A loose ring clamps a vacuum flange's sealing insert to a CF75 port, and until it is bolted it must turn by hand so that its holes meet the port's. The port is 117.3 mm across and has ten M8 or 5/16-24 bolts on a 102.3 mm circle, whose lengths suit a ring 19 to 21 mm thick. Depths count from the front face: the insert is 91.3 mm across down to 7 mm, then tapers to 88.6 mm at its flat back, 12 mm deep, which takes 94 kN from this ring and reaches in to 77.9 mm. Behind it runs a 76.2 mm tube, slightly oval near its bend. The ring also centres a copper gasket, 91.45 mm across, whose rim reaches 1 mm deep and must be open to helium sprayed from outside. It works in air, is baked at 450 °C, and 800 are needed a year.

One 91.6 mm bore, 12 mm deep, serves both the insert, with 0.3 mm of play, and the gasket, with 0.15 mm. It ends at a rib that pushes on the insert's back. The rib's 78 mm bore is 1.8 mm wider than the tube, which leaves room where the tube is oval.

At 20.6 mm thick the ring leaves 8.6 mm for the rib, which bends at 94,000 / (π × 91.6) × 3.95 × 6 / 8.6² = 105 MPa. That is half the cold yield of 304 but near the hot one, so the bake needs a test; a 19 mm ring would reach 158 MPa.

I turn it from hollow bar, with bore, thrust face and front face in one chucking so that they run true. The ten 8.4 mm holes and two grooves follow on the mill. The grooves, 2.4 mm wide and 0.7 mm deep, run midway between holes to the gasket's rim. Only 1.15 mm stands between each hole and the bore, a section that the port fixes and that may yield locally.

The model, in CadQuery:

```python
"""Bolt ring. Ring that turns on the insert and draws it in by a rear rib; origin in the front face."""

import cadquery as cq

FLANGE_D = 117.3
FLANGE_T = 20.6
BOLT_CIRCLE = 102.3
BOLTS = 10
BOLT_HOLE = 8.4  # clears M8 and 5/16-24
RECESS_D = 91.6
SEAT_DEPTH = 12  # the insert's back, on which the rib bears
RIB_D = 78  # clears the tube where bending leaves it oval
RIB_ROOT_R = 0.4
RIB_CHAMFER = 0.4  # on both edges that ride on the tube
GROOVE_W = 2.4
GROOVE_DEPTH = 0.7
RIM_CHAMFER = 0.5
EDGE_BREAK = 0.2

ring = (
    cq.Workplane("XY")
    .circle(FLANGE_D / 2)
    .extrude(-FLANGE_T)
    .edges("%CIRCLE")
    .chamfer(RIM_CHAMFER)
)

# Seat for insert and gasket, ending at the rib
ring = (
    ring.faces(">Z")
    .workplane(origin=(0, 0, 0))
    .cboreHole(RIB_D, RECESS_D, SEAT_DEPTH)
)
ring = ring.faces(">Z").edges(cq.selectors.RadiusNthSelector(0)).chamfer(EDGE_BREAK)
ring = ring.edges(cq.selectors.RadiusNthSelector(0)).chamfer(RIB_CHAMFER)
ring = ring.edges(cq.selectors.RadiusNthSelector(2)).edges("<Z").fillet(RIB_ROOT_R)

ring = (
    ring.faces(">Z")
    .workplane(origin=(0, 0, 0))
    .polarArray(BOLT_CIRCLE / 2, 180 / BOLTS, 360, BOLTS)
    .hole(BOLT_HOLE)
)
ring = (
    ring.faces(">Z or <Z")
    .edges(cq.selectors.RadiusNthSelector(0))
    .chamfer(EDGE_BREAK)
)

# Two opposed leak-check grooves, midway between holes
grooves = cq.Workplane("XY").rect(FLANGE_D, GROOVE_W).extrude(-GROOVE_DEPTH)

result = ring.cut(grooves)
```
